At the rear of a hand-turned micrometer drive, a knob has to close off the end and keep a rubber grip from creeping backward. The grip's end is 24.4 mm in diameter and flush with the thimble's end face. From that face the spindle's 3.98 mm tail sticks out 3.8 mm, with a flat 1.6 mm from the axis over its last 3.5 mm. The knob must come off with a hex key for repairs. Nothing limits the room behind it; 300 a year.

The knob's front face is 24.4 mm in diameter, like the end of the grip, so it covers the rubber and holds it forward. It narrows to 23.8 mm and ends in a low dome, 5.9 mm long in all.

A reamed 4 mm bore, 4 deep, takes the tail with 0.2 mm to spare at its end, so the knob seats on the thimble's face and not on the spindle.

An M2.5 set screw comes in from the rim, 2.3 mm behind the face, and bears on the tail's flat. That turns the knob with the spindle and lets it off with one key. The hole is long, so a 10 mm screw is used; it ends just below the rim.

It is turned from 6061-T6: dome and rim from the bar, then face and bore from the other side.

The part in FreeCAD (millimetres):

```python
"""End knob."""

import math

import FreeCAD as App
import Part
from FreeCAD import Vector

PX = Vector(1, 0, 0)
PZ = Vector(0, 0, 1)

THIMBLE_D = 24.4
KNOB_L, KNOB_END_D, KNOB_DOME, KNOB_SCREW = 4.7, 23.8, 1.2, 2.3
TAIL_D = 4
TAIL_L = 4
BORE_COUNTERSINK = 4.6  # diameter at the mouth
SCREW_D, SCREW_DEPTH, SCREW_COUNTERSINK = 2.5, 10.8, 3.4


def drill(at, way, d, depth, countersink):
    """A hole's cutter, from its mouth and the way in, with a 90 degree countersink."""
    hole = Part.makeCylinder(d / 2, depth, at, way)
    mouth = Part.makeCone(countersink / 2, d / 2, (countersink - d) / 2, at, way)
    return hole.fuse(mouth)


rim = KNOB_END_D / 2
top = KNOB_L + KNOB_DOME
dome_r = (rim**2 + KNOB_DOME**2) / (2 * KNOB_DOME)
half = math.asin(rim / dome_r) / 2
dome = Part.Arc(
    Vector(0, 0, top),
    Vector(dome_r * math.sin(half), 0, top - dome_r * (1 - math.cos(half))),
    Vector(rim, 0, KNOB_L),
).toShape()
sides = Part.makePolygon([
    Vector(rim, 0, KNOB_L),
    Vector(THIMBLE_D / 2, 0, 0),
    Vector(0, 0, 0),
    Vector(0, 0, top),
])
section = Part.Face(Part.Wire([dome] + sides.Edges))
knob = section.revolve(Vector(0, 0, 0), PZ, 360)

# bore, with the drill's run beyond the reamed seat
knob = knob.cut(drill(Vector(0, 0, 0), PZ, TAIL_D, TAIL_L, BORE_COUNTERSINK))
knob = knob.cut(Part.makeCylinder((TAIL_D - 0.2) / 2, TAIL_L + 0.6))

# set screw
knob = knob.cut(drill(Vector(-THIMBLE_D / 2, 0, KNOB_SCREW), PX, SCREW_D, SCREW_DEPTH, SCREW_COUNTERSINK))

result = knob.removeSplitter()
Part.show(result)
```
